- In a valve actuator's differential, this ring stands still while the motor drives and is turned by a hand worm when the motor is idle. Heights are from the mounting face.
- Hand worm: single start, right-handed, module 2, 23.5 mm pitch diameter. Its axis is at 58 mm, 54 mm from the ring's axis. Ratio 42 : 1.
- Inside: three planets of 18 teeth, module 1.25, on a 22.5 mm radius, from 45.6 to 63.1 mm.
- Aluminium housing: 79 mm bore up to a ledge at 51 mm, 90 mm bore above it.
- Carrier below, top at 45.5 mm; nylon spacer above, at 63.5 mm.
- At full output the ring takes 94 N m, and the worm pushes it sideways with 2.4 kN: 2.23 kN along the worm's axis and 0.81 kN away from it.
- Greased for life; hand use is rare and slow.
- Quantity: 3,000 a year.

Two gears share one ring: 42 worm teeth outside and 54 planet teeth inside.

- **Outside:** 89 mm diameter, from 51 to 63 mm. The teeth are throated to wrap round the worm, so they touch along lines and not at points under 2.4 kN.
- **Spigot:** 78.9 mm diameter and 5 mm deep, turning in the 79 mm bore while the ledge carries the ring. The side load gives about 2,400 / (78.9 × 5) = 6.1 N/mm².
- **Inside:** the planet teeth run on through the spigot, which makes them 17 mm long instead of 12. At least 4.1 mm of iron is left outside their roots.
- **Material:** ductile iron GJS-600, nitrided. Its graphite helps where it slides in aluminium and on the worm, and it is strong enough for the thin wall.
- **Making:** turned from hollow bar and broached inside; the worm teeth are milled on five axes.

The model, in FreeCAD:

```python
"""Ring gear."""

import FreeCAD as App
import Part
from FreeCAD import Vector
from math import acos, asin, atan2, cos, degrees, hypot, pi, radians, sin, tan

Z = Vector(0, 0, 1)


def polar(r, angle, z=0):
    return Vector(r * cos(radians(angle)), r * sin(radians(angle)), z)


HAND_M = 2
HAND_D = 23.5
HAND_N = 42
RING_D = 89
HAND_AT = (54, 58)
PLANET_M = 1.25
RING_N = 54
RING_Z0 = 51
RING_Z1 = 63
SPIGOT_D = 79
RING_SPIGOT = (SPIGOT_D - 0.1, 5)
DECK_Z = 93


def spline(points):
    curve = Part.BSplineCurve()
    curve.interpolate(points)
    return curve.toShape()


def lead(module, worm_d):
    return pi * module / cos(asin(module / worm_d))


def teeth(module, count, backlash, tip, root):
    """Section of a 20 degree involute gear, with a tooth on +x."""
    r, pressure = module * count / 2, radians(20)
    base, low, high = r * cos(pressure), r - root * module, r + tip * module

    def involute(radius):
        a = acos(base / radius)
        return tan(a) - a

    def half(radius):
        return degrees(pi / 2 / count - backlash / 2 / r + involute(r) - involute(radius))

    flank = [low + (high - low) * (k / 4) ** 1.5 for k in range(5)]
    tooth = [
        spline([polar(f, -half(f)) for f in flank]),
        Part.makeCircle(high, Vector(), Z, -half(high), half(high)),
        spline([polar(f, half(f)) for f in reversed(flank)]),
        Part.makeCircle(low, Vector(), Z, half(low), 360 / count - half(low)),
    ]
    edges = [edge.rotated(Vector(), Z, 360 * k / count) for k in range(count) for edge in tooth]
    return Part.Face(Part.Wire(edges))


def worm_centres(module, count, worm_d):
    return lead(module, worm_d) * count / 2 / pi + worm_d / 2


def tooth_gap(module, count, worm_d, h):
    """What the worm's thread sweeps out of its wheel, that far above the middle plane; there the thread acts as a rack."""
    centres, worm_r = worm_centres(module, count, worm_d), worm_d / 2
    advance, slope = lead(module, worm_d) / 2 / pi, tan(radians(20))
    root, tip = [((worm_r + depth * module) ** 2 - h * h) ** 0.5 for depth in (1.25, 1)]

    def touch(u, way):
        r = hypot(u, h)
        rack = way * (pi * advance / 2 + 0.05 * module - (r - worm_r) * slope) + advance * atan2(h, u)
        contact = (u - worm_r) / (way * slope * u / r + advance * h / r ** 2)
        turn = App.Rotation(Z, degrees((rack - contact) / (centres - worm_r)))
        return turn.multVec(Vector(centres - u, contact, h))

    a, b = [[touch(tip + (worm_r - 1.7 * module - tip) * k / 5, way) for k in range(6)] for way in (-1, 1)]
    floor = [polar(centres - root, degrees(atan2(p.y, p.x)), h) for p in (b[0], a[0])]
    return Part.Wire([
        spline(a),
        Part.makeLine(a[-1], b[-1]),
        spline(b[::-1]),
        *Part.makePolygon([b[0], *floor, a[0]]).Edges,
    ])


def throated_wheel(module, count, worm_d, outside, low, high):
    """Wraps round a single-start, right-handed worm in the plane z = 0, and so touches it along lines; a tooth is on +x."""
    sections = [tooth_gap(module, count, worm_d, (low - 0.2) * k / 3) for k in range(3, -4, -1)]
    gap = Part.makeLoft(sections, True, False, False, 8)
    wheel = Part.makeCylinder(outside / 2, high - low, Vector(0, 0, low))
    wheel = wheel.cut(Part.makeTorus(worm_centres(module, count, worm_d), worm_d / 2 - module))
    wheel = wheel.cut([gap.rotated(Vector(), Z, 360 * k / count) for k in range(count)])
    return wheel.rotated(Vector(), Z, 180 / count)


def ring_bore():
    return teeth(PLANET_M, RING_N, -0.1, tip=1.25, root=0.75).rotated(Vector(), Z, 180 / RING_N)


ring = throated_wheel(HAND_M, HAND_N, HAND_D, RING_D, RING_Z0 - HAND_AT[1], RING_Z1 - HAND_AT[1])
ring = ring.translated(Vector(0, 0, HAND_AT[1]))
spigot_d, spigot_h = RING_SPIGOT
ring = ring.fuse(Part.makeCylinder(spigot_d / 2, spigot_h, Vector(0, 0, RING_Z0 - spigot_h)))
ring = ring.cut(ring_bore().extrude(Vector(0, 0, DECK_Z)))

result = ring
Part.show(result)
```
